- Keeps the coils of a small stator off its steel, one at each end of the core. Both ends should use the same piece.
- Heights are from the core's end face, radii from its axis. The core is 7 mm high, with 18 teeth 3.2 mm wide, flats at their roots at 17 mm, and shoes from 27.2 mm out.
- Each tooth gets 70 turns of 0.36 mm wire, wound tight. Three crossover wires run round inside the teeth.
- Four 0.8 mm square pins stand at radius 14.8, behind teeth 0, 3, 6 and 15. They need 2 mm of bare length below a board at 2.7 mm.
- Behind every third tooth the core has a recess of radius 1.2 mm, centred at radius 14.8.
- Round the caps, turning parts begin at radius 28 mm. At the end away from the board, a turning floor also lies 2.9 mm from the core's face.
- Windings reach 100 °C. 400,000 a year.

Thin walls must bend under tight wire without cracking, so the piece is moulded in unfilled PA6.

- A 0.6 mm plate covers the core's face under the coils, and 0.6 mm skirts reach 3 mm into the slots. Two caps leave 1 mm uncovered at mid-height, where the taut wire passes 0.7 mm from the steel.
- Cheeks 2 mm high hold each coil at both ends.
- An inner rim, 0.8 mm thick and 2.2 mm high, guides the crossovers. Stacked, they need about 1.1 mm. The rim is open for 4.4 mm at each pin, so that a winding needle can get round.
- The pins need 2.6 mm of grip, but also bare length under a low board. So their sockets sink 2.6 mm into the core's recesses, which leaves 2.1 mm bare.
- Each square pin cuts into a round 1 mm hole.
- Turned over, the sockets still meet recesses, so one mould serves both ends.

The part in CadQuery (millimetres):

```python
"""Insulator. One of two caps; z = 0 lies on the core, the skirts line the slots."""

import math
import cadquery as cq

CUP_D = 64
CUP_T = 1.2
CUP_IN_R = CUP_D / 2 - CUP_T
FLUX_RING_T = 0.5  # with the cup's wall, it carries the magnets' flux at 1.6 T
MAGNET_T = 1.5  # with the glue behind it
MAGNET_R = CUP_IN_R - FLUX_RING_T - MAGNET_T
AIR_GAP = 0.3
TEETH = 18
CORE_R = MAGNET_R - AIR_GAP
YOKE_R = 17  # to the flat at each tooth's root
TOOTH_W = 3.2
SHOE_R = 27.2
SHOE_W = 7.7
SLOT_CORNER = 0.3
LINER_T = 0.6
LINER_PLAY = 0.1
LINER = LINER_T + LINER_PLAY
SKIRT_H = 3
INSULATOR_IN_R = 13.8
INSULATOR_OUT_R = 27.9
CHEEK_H = 2  # the walls at both ends of each coil
CHEEK_T = 0.8
CHEEK_W = (3.6, 7.2)  # inner, outer
CROSSOVER_RIM = (0.8, 2.2)  # thickness, height: the wires between the coils are drawn tight round its outside
CROSSOVER_GAP = 4.4  # in that rim at each pin, for the winding needle
TERMINAL_TEETH = (0, 3, 6, 15)  # U, V, W, star
TERMINAL_R = 14.8
SOCKET_D, SOCKET_DEPTH = 2.2, 2.6  # the pins' sockets are sunk in the core's windows, which leaves 2.1 of bare pin under the board
PIN_HOLE_D = 1
PIN_GRIP = 2.6


def toothed(grow, shoe_w, outer, height):
    """Yoke, teeth and shoes out to the radius outer, grown into the slots."""
    root, shoe = YOKE_R + grow, SHOE_R - grow
    half = TOOTH_W / 2 + grow
    tooth = [
        (root, -half),
        (shoe, -half),
        (shoe, -shoe_w / 2),
        (shoe + 3, -shoe_w / 2),
        (shoe + 3, shoe_w / 2),
        (shoe, shoe_w / 2),
        (shoe, half),
        (root, half),
        (root, root * math.tan(math.pi / TEETH)),
    ]
    points = []
    for k in range(TEETH):
        a = 2 * math.pi * k / TEETH
        points += [(x * math.cos(a) - y * math.sin(a), x * math.sin(a) + y * math.cos(a)) for x, y in tooth]
    base = cq.Workplane("XY", origin=(0, 0, -SKIRT_H))
    star = base.polyline(points).close().extrude(height)
    corners = [math.hypot(root, half), math.hypot(shoe, half)]
    if grow < LINER_T:
        star = (
            star.edges("|Z")
            .filter(lambda e: any(abs(math.hypot(e.Center().x, e.Center().y) - r) < 0.001 for r in corners))
            .fillet(SLOT_CORNER)
        )
    return star.intersect(base.circle(outer).extrude(height))


plate = toothed(LINER, CHEEK_W[1], INSULATOR_OUT_R, SKIRT_H + LINER_T)
core = toothed(LINER_PLAY, SHOE_W + 2 * LINER_PLAY, CORE_R, SKIRT_H)
sockets = [
    cq.Location((0, 0, 0), (0, 0, 1), k * 360 / TEETH) * cq.Location((TERMINAL_R, 0, 0))
    for k in TERMINAL_TEETH
]
top = cq.Workplane("XY", origin=(0, 0, LINER_T))

cap = plate.cut(core).cut(cq.Workplane("XY").circle(INSULATOR_IN_R).extrude(LINER_T))

inner_cheeks = (
    cq.Workplane("XY")
    .polarArray(YOKE_R + LINER - CHEEK_T / 2, 0, 360, TEETH)
    .rect(CHEEK_T, CHEEK_W[0])
    .extrude(CHEEK_H)
)
outer_cheeks = (
    cq.Workplane("XY")
    .polarArray(SHOE_R - LINER + CHEEK_T / 2, 0, 360, TEETH)
    .rect(CHEEK_T, CHEEK_W[1])
    .extrude(CHEEK_H)
)
cap = cap.union(inner_cheeks).union(outer_cheeks)

# rim for the crossovers, open at the pins
rim_h = CROSSOVER_RIM[1] - LINER_T
rim = (
    top.circle(INSULATOR_IN_R + CROSSOVER_RIM[0])
    .circle(INSULATOR_IN_R)
    .extrude(rim_h)
    .cut(top.pushPoints(sockets).rect(CROSSOVER_GAP, CROSSOVER_GAP).extrude(rim_h))
)
cap = cap.union(rim)

# sockets for the pins
cap = cap.union(top.pushPoints(sockets).circle(SOCKET_D / 2).extrude(-LINER_T - SOCKET_DEPTH))
cap = (
    cap.copyWorkplane(top)
    .pushPoints(sockets)
    .cskHole(PIN_HOLE_D, PIN_HOLE_D + 0.3, 60, depth=PIN_GRIP)
)

result = cap
```
